- Task: close the outer end of a reducer in a robot's wrist, keeping grease in and chips out.
- Datum: the front face of the reducer's flange, 136 mm across, flush with the housing round it. The flange is 18 mm thick and lies in a 138 mm recess.
- From the datum the reducer's case stands out 112 mm in diameter for 10 mm, with an O-ring of 2 mm cord at 5 mm; then 102 mm in diameter to 21 mm. A bridge across its end reaches 23.7 mm.
- Eight M5 x 35 screws of grade 12.9 on a 124 mm circle clamp cap and flange together to the housing. By friction they must hold 600 N m at the joint.
- The wrist swings close to parts, so the cap should stand out little.
- 12 a year.

The cap is a shallow cup, 28 mm high. Inside it is 24 mm deep, which clears the bridge by 0.3 mm, under a 4 mm crown. A 112.2 mm bore slides over the case and squeezes the O-ring; a 20° cone at its mouth leads the ring in without cutting it.

The rim is 152 mm across, to cover the gap round the flange. Outside the flange it is relieved by 0.5 mm, so the clamp force goes through the reducer and not into the housing's face.

Each screw must pull 600 / (8 × 0.15 × 0.062) = 8.1 kN. Under its head the cap is 8.5 mm thick, and the pressure is about 245 MPa, close to what 6061-T6 bears. That is the price of a light cap without washers. The heads are sunk 5.5 mm.

A round part at this number is turned from bar, then drilled and counterbored on the mill, and painted.

The model, in CadQuery:

```python
"""Bend cap. The datum, the front face of the reducer's flange, lies at z = 40, and z points out of the housing."""

import cadquery as cq

CLEARANCE = 5.5  # ISO 273 medium, M5
COUNTERBORE = 9.5
LEAD_IN, RING_LEAD = 0.5, (0.9, 2.5)  # the chamfer of a seat; ISO 3601-2 cone of a bore that an O-ring slides into
CAP_BORE = 56 + 0.1

# A half section with a lead-in chamfer on each square outside corner.
BEND_CAP = [
    (0, 64),
    (52, 64),
    (52, 50.5 + LEAD_IN),
    (52 + LEAD_IN, 50.5),
    (CAP_BORE, 50.5),
    (CAP_BORE, 40 + RING_LEAD[1]),
    (56.831, 40.47),  # LEAD_IN along the cone from its mouth
    (CAP_BORE + RING_LEAD[0] + LEAD_IN, 40),
    (68, 40),
    (68.5, 40.5),
    (76 - LEAD_IN, 40.5),
    (76, 40.5 + LEAD_IN),
    (76, 51),
    (73, 54),
    (57, 54),
    (56, 65),
    (52, 68),
    (0, 68),
]

# The screws' tapped face lies at z = 22; grip is what lies under the head.
tapped, grip, sunk = 22, 26.5, 10

part = cq.Workplane("XZ").polyline(BEND_CAP).close().revolve(360, (0, 0), (0, 1))

# The clearance holes, with counterbores that reach sunk above the heads' seats.
result = (
    part.copyWorkplane(cq.Workplane("XY", origin=(0, 0, tapped + grip + sunk)))
    .polarArray(124 / 2, 22.5, 360, 8)
    .cboreHole(CLEARANCE, COUNTERBORE, sunk, depth=grip + sunk)
)
```
